In a breaker handle, this part latches the cabinet door and blocks the lever while the door is open. Sizes in mm; x from the handle's OFF end, y into the cabinet from its mounting face; part where the cam holds it back.
- Travel: 9.5 toward +x, 0.5 toward -x.
- Door hasp: two M4 screws at (42, 17.5) and (50, 17.5), reached through a cover plate's window, 4 wide, x 42.5 to 64.5, which ends the travel.
- Cam about (83.5, -28.5): a 27 radius holds the part back. With the part forward, a shoulder ending at 20.5 radius pushes it toward -y with 2.6 kN. Coming back from ON, the cam must push it aside.
- Guides: cover plate's underside at y -2, with 3.3 wide forks at x 17.7 to 33.5 and 67.5 to 82.7; casting track at least 3.6 wide, floors at y -21.4 and -55.2.
- Spring: 9.4 across, axis y -11.7, pressing at x 40.
- Release pin: 3 across at (51, -5), pushed with 230 N.

Apart from the release pin's, all the contacts lie in one plane, so a single flat blank does the work: 3 mm 16MnCr5, stamped, case hardened for the nose and rails, and zinc plated. The tab stays soft for its M4 thread. The other hasp hole is 4.8 mm, clear for its screw.

The nose reaches 17.5 mm from the cam's axis when forward, so it overlaps the shoulder by 3 mm. Its blocking face is flat. The other flank slopes at 45°, so that the cam can push it aside on the way back from ON.

The 2.6 kN would tip the part in its guides. A leg therefore runs down to a sole at y -55, right under the nose, 0.2 mm above the casting's floor.

The rail is 54.5 mm long, with a tongue at each end in the cover plate's forks. An open fork, 10 mm wide, holds the spring.

CAD program (FreeCAD, mm):

```python
"""Interlock slide."""

from math import radians, tan
import FreeCAD as App
import Part
from FreeCAD import Vector

PIVOT_X, PIVOT_Y = 83.5, -28.5
PLATE_SEAT = 2
LOBE_R = 27
SLIDE_T, TAB_X0, TAB_X1, TAB_Y0, TAB_Y1, NECK_X, NECK_Y = 3, 36.5, 55, 15, 24, 43, 10
HASP_Y, HASP_HOLE_X, HASP_HOLE_D, HASP_THREAD_X, HASP_THREAD_D = 17.5, 42, 4.8, 50, 4
RAIL_X = 18.5
RAIL_W = 4.5
FRONT_X = 73
SEAT_X = 40
WINDOW_W = 10
TONGUE_L, TONGUE_Y = 4.5, -0.4  # one at each end of the rail runs in a fork of the cover plate
NOSE_L, NOSE_R, NOSE_ANGLE, THROAT_X, THROAT_Y = 4, 0.8, 45, 50.5, -44
BACK_X, BACK_Y, HEEL_X, TOE_X, TOE_H, SOLE_Y = 37, -42, 48, 56, 3.5, -55  # the sole stands right under the nose
STUD_X = 51
STUD_Y = -5
STUD_D = 3
PLAY = 0.2
RAIL_Y0 = -PLATE_SEAT - PLAY
SPRING_Y = RAIL_Y0 - RAIL_W - WINDOW_W / 2
RAIL_Y1 = SPRING_Y - WINDOW_W / 2 - RAIL_W


def outline(corners):
    """A polygon of corners (x, y), or (x, y, radius) where they are rounded."""
    points = [Vector(c[0], c[1], 0) for c in corners]
    plate = Part.Face(Part.makePolygon(points + points[:1])).extrude(Vector(0, 0, SLIDE_T))
    for x, y, r in (c for c in corners if len(c) == 3):
        middle = Vector(x, y, SLIDE_T / 2)
        edge = min(plate.Edges, key=lambda e: e.CenterOfMass.distanceToPoint(middle))
        plate = plate.makeFillet(r, [edge])
    return plate


NOSE_X = PIVOT_X - LOBE_R
NOSE_TIP = NOSE_X + NOSE_R * (1 / tan(radians(NOSE_ANGLE) / 2) - 1)  # where the flanks of the nose would meet
SLIDE = [(TAB_X1, TAB_Y1, 1.5), (TAB_X0, TAB_Y1, 1.5), (TAB_X0, TAB_Y0, 1.5), (NECK_X, NECK_Y, 1.5), (NECK_X, RAIL_Y0, 0.2),
         (RAIL_X + TONGUE_L, RAIL_Y0, 0.5), (RAIL_X + TONGUE_L, TONGUE_Y, 0.8), (RAIL_X, TONGUE_Y, 0.8),
         (RAIL_X, RAIL_Y0 - RAIL_W, 1.5), (SEAT_X, RAIL_Y0 - RAIL_W, 0.5), (SEAT_X, RAIL_Y1 + RAIL_W, 0.5), (RAIL_X, RAIL_Y1 + RAIL_W, 1.5),
         (RAIL_X, RAIL_Y1, 1.5), (BACK_X, RAIL_Y1, 0.5), (BACK_X, BACK_Y, 3), (HEEL_X, SOLE_Y, 3), (TOE_X, SOLE_Y, 0.5), (TOE_X, SOLE_Y + TOE_H, 1.5),
         (THROAT_X, THROAT_Y, 6), (THROAT_X, PIVOT_Y - (NOSE_TIP - THROAT_X) * tan(radians(NOSE_ANGLE)), 6), (NOSE_TIP, PIVOT_Y, NOSE_R),
         (NOSE_X - NOSE_L, PIVOT_Y, 0.5), (NOSE_X - NOSE_L, RAIL_Y0 - 2 * RAIL_W, 1.5), (TAB_X1 + RAIL_W, RAIL_Y0 - RAIL_W, 1.5),
         (FRONT_X, RAIL_Y0 - RAIL_W, 1.5), (FRONT_X, TONGUE_Y, 0.8), (FRONT_X - TONGUE_L, TONGUE_Y, 0.8), (FRONT_X - TONGUE_L, RAIL_Y0, 0.5), (TAB_X1, RAIL_Y0, 0.2)]

holes = [
    Part.makeCylinder(HASP_HOLE_D / 2, SLIDE_T, Vector(HASP_HOLE_X, HASP_Y, 0)),
    Part.makeCylinder(HASP_THREAD_D / 2, SLIDE_T, Vector(HASP_THREAD_X, HASP_Y, 0)),  # M4 right through, so that the screw of the door hasp takes a lock nut
    Part.makeCylinder(STUD_D / 2, SLIDE_T, Vector(STUD_X, STUD_Y, 0)),
]
slide = outline(SLIDE).cut(holes)

result = slide
Part.show(result)
```
